Please design the cover for the water end of a crimper roll. It closes the bearing housing, holds a 25 x 35 x 7 mm grease seal and carries the cooling-water head.

From the housing's outer face, on the roll axis:

- Inward: the 72 mm bore holds a spacer at 39.5 mm, which the cover keeps in place. A 52 mm shaft nut stands 8 mm out from it. A 25 mm sleeve, turning at 530 rpm, starts at 15.5 mm.
- Outward: the head seats at 11.5 mm. Its 42 mm spigot narrows to a 40 mm neck that reaches 6 mm into the housing. Its four M4 screws stand on a 38 mm square.
- Three M6 threads lie on a 110 mm circle, at 60, 180 and 300 degrees from the other roll, whose cover comes within 63 mm.

Water pushes the head off with 150 N. Leakage between the grease seal and the head must drain downward on upper and lower roll alike. It is hosed down; 80 a year.

Nut, sleeve, seal and water head all share one axis, so I turn the cover from C45, then mill and drill it. Electroless nickel guards it against the hosing.

The spigot is 39.5 mm long and holds the spacer. Its 58 mm bore passes the nut with 3 mm all round. An O-ring in a groove seals it in the housing. Further out come the 35 mm seal seat and a 42 mm bore for the head's spigot.

A 66 mm boss brings the seat out to 11.5 mm and holds the M4 threads. Right across it runs a 3 mm hole, into the space round the head's neck. It has a mouth on the side toward the other roll and one on the side away, so one always points down.

Countersunk screws allow a flange of only 6 mm. It is cut flat 57 mm from the axis, which leaves 6 mm to the other cover.

The part in CadQuery (millimetres):

```python
"""End cover.

z runs outward along the roll's axis from the middle of the roll; the housing's outer face lies at z = 116.5 (FLANGE_END).
+x points to the other roll.
"""

import cadquery as cq

PITCH = {3: 0.5, 4: 0.7, 5: 0.8, 6: 1, 8: 1.25, 10: 1.5, 12: 1.75}  # ISO 261 coarse
CORE = {3: 2.5, 4: 3.3, 5: 4.2, 6: 5, 8: 6.8, 10: 8.5, 12: 10.2}
CLEAR = {4: 4.5, 5: 5.5, 6: 6.6, 8: 9, 10: 11}  # ISO 273 medium
COUNTERSUNK = 2.24  # ISO 10642 head, in diameters
POINT = 0.3  # a drill's point, in diameters
HALF_W = 102.5
CAP_H = 57
FLANGE_D, FLANGE_T = 130, 14
FLANGE_END = HALF_W + FLANGE_T
COVER_PCD, COVER_ANGLES = 110, (60, 180, 300)
NEEDLE_AT = 50
NEEDLE_W = 22
RING_AT = NEEDLE_AT + NEEDLE_W
RING_W = 5
BALL_AT = RING_AT + RING_W
BALL_D = 72
NUT_D = 52
COVER_SPIGOT = BALL_D - 0.1  # ISO 286 e8 in the bearing bore
ORING_CORD = 1.5
ORING_AT = FLANGE_END - 2.5
ORING_ROOT, ORING_GROOVE = BALL_D - 1.6 * ORING_CORD, (ORING_AT - 1, ORING_AT + 1)  # squeezes the cord by a fifth
SEAL_W = 7
HUB_END = 166.5
LEAK_D = 3
TAIL_D = 25
TAIL_AT = 101
TAIL_SEAL_D = 35
GREASE_SEAL_AT = TAIL_AT + 2
END_COVER_T, BOSS_D, VENT_AT, HEAD_AT = 6, 66, 124.5, 128
HEAD_SPIGOT_D = 42
HEAD_SCREWS = 38
CHAMFER = 0.5


def turn(profile):
    """Revolves a profile of (radius, z) corners about z."""
    return cq.Workplane("XZ").polyline(profile).close().revolve(360, (0, 0, 0), (0, 1, 0))


def tap(d, depth):
    """Blind thread down from the origin, drilled three pitches deeper."""
    core, drilled = CORE[d], depth + 3 * PITCH[d]
    return turn([(0, 0), (d / 2, 0), (d / 2, -depth), (core / 2, -depth), (core / 2, -drilled), (0, -drilled - POINT * core)])


face, seal_end = FLANGE_END + END_COVER_T, GREASE_SEAL_AT + SEAL_W
cover = turn([
    (NUT_D / 2 + 3, BALL_AT),
    (COVER_SPIGOT / 2 - CHAMFER, BALL_AT),
    (COVER_SPIGOT / 2, BALL_AT + CHAMFER),
    (COVER_SPIGOT / 2, FLANGE_END),
    (FLANGE_D / 2 - CHAMFER, FLANGE_END),
    (FLANGE_D / 2, FLANGE_END + CHAMFER),
    (FLANGE_D / 2, face - CHAMFER),
    (FLANGE_D / 2 - CHAMFER, face),
    (BOSS_D / 2, face),
    (BOSS_D / 2, HEAD_AT - CHAMFER),
    (BOSS_D / 2 - CHAMFER, HEAD_AT),
    (HEAD_SPIGOT_D / 2, HEAD_AT),
    (HEAD_SPIGOT_D / 2, seal_end),
    (TAIL_SEAL_D / 2 + CHAMFER, seal_end),
    (TAIL_SEAL_D / 2, seal_end - CHAMFER),
    (TAIL_SEAL_D / 2, GREASE_SEAL_AT),
    (TAIL_D / 2 + 1.5, GREASE_SEAL_AT),
    (TAIL_D / 2 + 1.5, TAIL_AT + 0.5),
    (NUT_D / 2 + 3, TAIL_AT + 0.5),
])

oring_groove = (
    cq.Workplane("XY", origin=(0, 0, ORING_GROOVE[0]))
    .circle(BALL_D / 2)
    .circle(ORING_ROOT / 2)
    .extrude(ORING_GROOVE[1] - ORING_GROOVE[0])
)
cover = cover.cut(oring_groove)

# The flat that lets two flanges stand closer than their diameter.
nip_flat = (
    cq.Workplane("XY")
    .box(FLANGE_D, 2 * FLANGE_D, HUB_END, centered=(False, True, False))
    .translate((CAP_H, 0, 0))
)
cover = cover.cut(nip_flat)

cover = (
    cover.copyWorkplane(cq.Workplane("XY", origin=(0, 0, face)))
    .polarArray(COVER_PCD / 2, COVER_ANGLES[0], 360, len(COVER_ANGLES))
    .cskHole(CLEAR[6], COUNTERSUNK * 6, 90)
)

head_screws = (
    cq.Workplane("XY", origin=(0, 0, HEAD_AT))
    .rarray(HEAD_SCREWS, HEAD_SCREWS, 2, 2)
    .eachpoint(tap(4, 7).val(), True)
)
cover = cover.cut(head_screws)

# lets leak water and spent grease out from between the grease seal and the water head
leak = cq.Workplane("YZ", origin=(0, 0, VENT_AT)).circle(LEAK_D / 2).extrude(BOSS_D, both=True)
cover = cover.cut(leak)

result = cover
```
